Design the shaft of a 400 W motor that turns at 3000 rpm. All positions are in mm behind the mounting face; minus is in front.
- Output: 14 h7, from -30 to the pilot's face at -3, with a flat 25 long, 13 across.
- Front bearing: bore 15, from -1 to 8; its inner ring's land is 20.4. The bracket's hole ahead of it is 17.
- Rotor core: 15 to 85, bore 16 with a flat 7.4 from the axis, pushed on from the rear.
- Rear bearing: bore 12, 92.5 to 100.5, land 17.1. Behind it the bracket's hole is 13.
- Sensor hub: bore 8, 112 to 121, clocked by a set screw at 118.5.
- All flats face the same way; they set the sensor timing.
- Loads: 3.8 N m peak, 20 N across at -20, 10 N along.
- Quantity: 20,000 a year.

Torsion at the output flat is 16 × 3.8 / (π × 0.013³) = 9 MPa, so strength doesn't decide the diameters; the neighbours do. C45 bar is turned, milled for the flats and ground on its seats.

The steps fall away in both directions from an 18 mm collar between 8 and 15. The collar is the stop for the front bearing on one side and the rotor core on the other. Everything else slides on from its own end.

The core's seat is 16.02 mm, a light press, and its flat carries the torque. A 15 mm shoulder stops the rear bearing and stays below its 17.1 mm land. The journals are 15.005 and 12.005 mm. Behind them the shaft drops to 11 mm, then to a 7.98 mm tail whose step locates the hub.

Undercuts 1 mm wide and 0.25 mm deep let the grinding wheel finish at the shoulders. The three flats face one way and are milled in one set-up, so no timing is set later. Centres in both ends carry the grinding.

The part in FreeCAD (millimetres):

```python
"""Shaft."""

import FreeCAD as App
import Part
from FreeCAD import Vector
import math

FRONT_L = 10
STACK_L = 80  # stacked to height, within half a sheet
PILOT_H = 3
FRONT_BEARING = (15, 32, 9, 20.4)  # 6002-2Z: bore, outside, width, over the inner ring
REAR_BEARING = (12, 28, 8, 17.1)  # 6001-2Z
JOURNAL_FIT = 0.005  # k5
FRONT_BEARING_Z = -1
REAR_BEARING_Z = 92.5
SHEET = 0.5
END_SHEETS = 10
CORE_Z = FRONT_L + END_SHEETS * SHEET
CORE_L = STACK_L - 2 * END_SHEETS * SHEET
ROTOR_BORE_D = 16
ROTOR_FLAT = 7.4  # from the axis
SHAFT_OUT = 30
SHAFT_D = 13.99
FLAT_L = 25
FLAT_ACROSS = 13
COLLAR_D = 18
CORE_PRESS = 0.02  # ground; the flat carries the torque, and retaining compound holds a pack whose bore is at its upper limit
SHOULDER_D = 15
NECK_D = 11
TAIL_D = 7.98
TAIL_FLAT = 3.4  # from the axis, for the set screw
TAIL_Z = 112
CENTRE_D = 3
SHAFT_EDGE = 0.3
UNDERCUT = (1, 0.25)  # wide, deep: beside the shoulders of the bearings and the core
RING = (20, 14, 4)  # outside, bore, width
HUB_L = 9


def slope(angle):
    return math.tan(math.radians(angle))


def turning(*points):
    """A half section (r, z) for a revolve about z."""
    corners = [Vector(r, 0, z) for r, z in points]
    return Part.Face(Part.makePolygon(corners + corners[:1]))


def shaft_steps():
    """Diameter, start and end of each step; z = 0 is the mounting face."""
    collar_z = FRONT_BEARING_Z + FRONT_BEARING[2]
    neck_z = REAR_BEARING_Z + REAR_BEARING[2] + 0.5
    return [(SHAFT_D, -SHAFT_OUT, -PILOT_H), (FRONT_BEARING[0] + JOURNAL_FIT, -PILOT_H, collar_z), (COLLAR_D, collar_z, CORE_Z),
            (ROTOR_BORE_D + CORE_PRESS, CORE_Z, CORE_Z + CORE_L + 1), (SHOULDER_D, CORE_Z + CORE_L + 1, REAR_BEARING_Z),
            (REAR_BEARING[0] + JOURNAL_FIT, REAR_BEARING_Z, neck_z), (NECK_D, neck_z, TAIL_Z), (TAIL_D, TAIL_Z, TAIL_Z + HUB_L)]


def shaft_undercuts():
    """Diameter of the seat and start of each undercut."""
    _, front, _, core, _, rear, _, _ = shaft_steps()
    return [(front[0], front[2] - UNDERCUT[0]), core[:2], rear[:2]]


def shaft_flats():
    """Height over the axis, start and end of each flat: for the load, for the core and for the sensor hub's set screw."""
    output, _, _, core, shoulder, _, _, tail = shaft_steps()
    return [(FLAT_ACROSS - SHAFT_D / 2, output[1], output[1] + FLAT_L), (ROTOR_FLAT, core[1], shoulder[2]), (TAIL_FLAT, tail[1] + RING[2], tail[2])]


def shaft_profile():
    """The outline (r, z) from the output end to the tail, with a lead-in on each rising edge."""
    steps, points = [(0, 0, 0), *shaft_steps(), (0, 0, 0)], []
    for i, (d, start, end) in list(enumerate(steps))[1:-1]:
        r = d / 2
        for z, inward, k in ((start, 1, i - 1), (end, -1, i + 1)):
            rise = (d - steps[k][0]) / 2
            if rise < 0:
                corner = [(r, z)]
            else:
                edge = rise if rise < 2 * SHAFT_EDGE else SHAFT_EDGE  # a low step is all lead-in
                corner = [(r - edge, z), (r, z + inward * edge)]
            points += corner[::inward]
    return [p for p, q in zip(points, points[1:] + [(0, 0)]) if math.dist(p, q) > 0.001]


def ring(outside, bore, width, z):
    base = Vector(0, 0, z)
    return Part.makeCylinder(outside / 2, width, base).cut(Part.makeCylinder(bore / 2, width, base))


front, rear = -SHAFT_OUT, TAIL_Z + HUB_L
depth = CENTRE_D / 2 / slope(30)
half = turning((0, front + depth), (CENTRE_D / 2, front), *shaft_profile(), (CENTRE_D / 2, rear), (0, rear - depth))
shaft = half.revolve(Vector(0, 0, 0), Vector(0, 0, 1), 360)
for d, z in shaft_undercuts():
    shaft = shaft.cut(ring(COLLAR_D + 1, d - 2 * UNDERCUT[1], UNDERCUT[0], z))
for height, start, end in shaft_flats():
    shaft = shaft.cut(Part.makeBox(COLLAR_D, COLLAR_D, end - start, Vector(-COLLAR_D / 2, height, start)))

result = shaft.removeSplitter()
Part.show(result)
```
